- Carries a motor at the end of a quadcopter's arm; 12,000 a year.
- Datum: the arm's inner end, mm outward.
- Root holder: 16.1 mm round seat from 0 to 54, with vertical 4 mm dowels at 5 and 46.5.
- Motor holder: 16.1 mm seat from 196.5 to 220.5, with a vertical 4 mm dowel at 205. Motor axis at 257.
- Lift of 25 N at the motor. The motor may rise 2 mm in all, including the give of the holders.
- The motor's face stays within 1° of the root.
- Three 3.5 mm leads run from end to end, sheltered, past the dowels.
- Light, outdoors, wet grass. The shop can't cut carbon fibre.

Stiffness settles the material. With 16 mm outside and a 1 mm wall, the second moment is 1,331 mm⁴. In aluminium the motor rises 25 x 210.5² x 252 / (3 x 69,000 x 1,331) = 1.0 mm, which leaves half the allowance for the holders. A phenolic tube at about 10 GPa would give 7 mm. The aluminium one weighs 28 g.

The 14 mm bore leaves 5 mm on each side of a dowel, enough for two leads on one side and one on the other.

It is sawn from drawn tube to 220 mm, so it stops 0.5 mm short of the outer seat's floor and the saw's scatter has somewhere to go. The three cross holes are drilled and reamed from the inner end in one jig, so they lie in one plane. At 4.05 mm each lets the tube turn by 0.05 / 16, or 0.18°. Both ends together make 0.36°, and at full lift the tube's bend tips the motor 0.39° along the arm, which leaves some of the 1° for the holders.

The model, in CadQuery:

```python
"""Arm tube. Along x from its inner end."""

import cadquery as cq

tube_d, tube_bore, tube_length = 16, 14, 220
tube_r = 58
block_screw_r = 63
collar_screw_r = 104.5
paddle_screw_r = 263
dowel_slip = 4.05

tube = cq.Workplane("YZ").circle(tube_d / 2).circle(tube_bore / 2).extrude(tube_length)

screw_holes = (
    cq.Workplane("XY")
    .pushPoints([(r - tube_r, 0) for r in (block_screw_r, collar_screw_r, paddle_screw_r)])
    .circle(dowel_slip / 2)
    .extrude(tube_d, both=True)
)

result = tube.cut(screw_holes)
```
